Four of these legs carry a spraying drone that may weigh 30 kg full. Each leans outward 20 degrees and joins a skid to a mount under the body, both with sockets for 20 mm tube. Along the leg from the skid's axis, the lower socket runs from a shoulder at 11 mm to 40 mm, the upper from 453 mm to a shoulder at 488 mm. M3 bolts cross at 28 mm, in the plane of the lean, and at 478 mm, square to it. A tank bracket is clamped on and located by a 2.9 mm tapping screw at 354 mm, from the side; in a hard landing it carries about 120 N, which act 4 mm inboard of the upper socket's mouth. Clamps for a rail and a hose grip the tube between. A hard landing puts 221 N upright on each foot. Use is outdoors, with 8,000 needed a year.

Because the leg leans, an upright load bends it. The lever at the upper socket is 453 x sin 20° = 155 mm, so a hard landing gives 221 x 0.155 = 34 N m. The tank's load acts almost straight below that socket and adds only 120 x 0.004 = 0.5 N m.

A 20 x 1 mm tube has a section modulus of 270 mm³, which makes 127 MPa. Drawn 6061-T6 yields at about 240 MPa, so the leg springs back. The tube is sawn to 477 mm, from shoulder to shoulder, then drilled and anodised.

The holes lie where they weaken it least. The upper bolt and the bracket's screw enter from the side, on the neutral axis of this bending. The lower bolt does cross the stressed faces, but only 28 mm from the skid, where the moment is 2 N m. Bolt holes are 3.4 mm. The bracket's hole is a 2.4 mm pilot in one wall.

CAD program (CadQuery, mm):

```python
"""Leg, drawn along z. Its lower end is z = 0, which lies 11 mm up the leg from the skid's axis; it leans in the plane of x and z."""

import cadquery as cq

M3_CLEAR = 3.4
PILOT = 2.4
LEG_D = 20
LEG_WALL = 1
LEG_FOOT = 11
LEG_TOP = 488
LEG_BOLT = 478
HANGER_AT = 341
HANGER_PEG = 13  # a screw into the leg sets each tank bracket's height and direction
TEE_BOLT = 28

length = LEG_TOP - LEG_FOOT

tee_hole = (
    cq.Workplane("YZ")
    .moveTo(0, TEE_BOLT - LEG_FOOT)
    .circle(M3_CLEAR / 2)
    .extrude(LEG_D, both=True)
)
top_hole = (
    cq.Workplane("XZ")
    .moveTo(0, LEG_BOLT - LEG_FOOT)
    .circle(M3_CLEAR / 2)
    .extrude(LEG_D, both=True)
)
hanger_hole = (
    cq.Workplane("XZ")
    .moveTo(0, HANGER_AT + HANGER_PEG - LEG_FOOT)
    .circle(PILOT / 2)
    .extrude(LEG_D)
)

result = (
    cq.Workplane("XY")
    .circle(LEG_D / 2)
    .circle(LEG_D / 2 - LEG_WALL)
    .extrude(length)
    .cut(tee_hole)
    .cut(top_hole)
    .cut(hanger_hole)
)
```
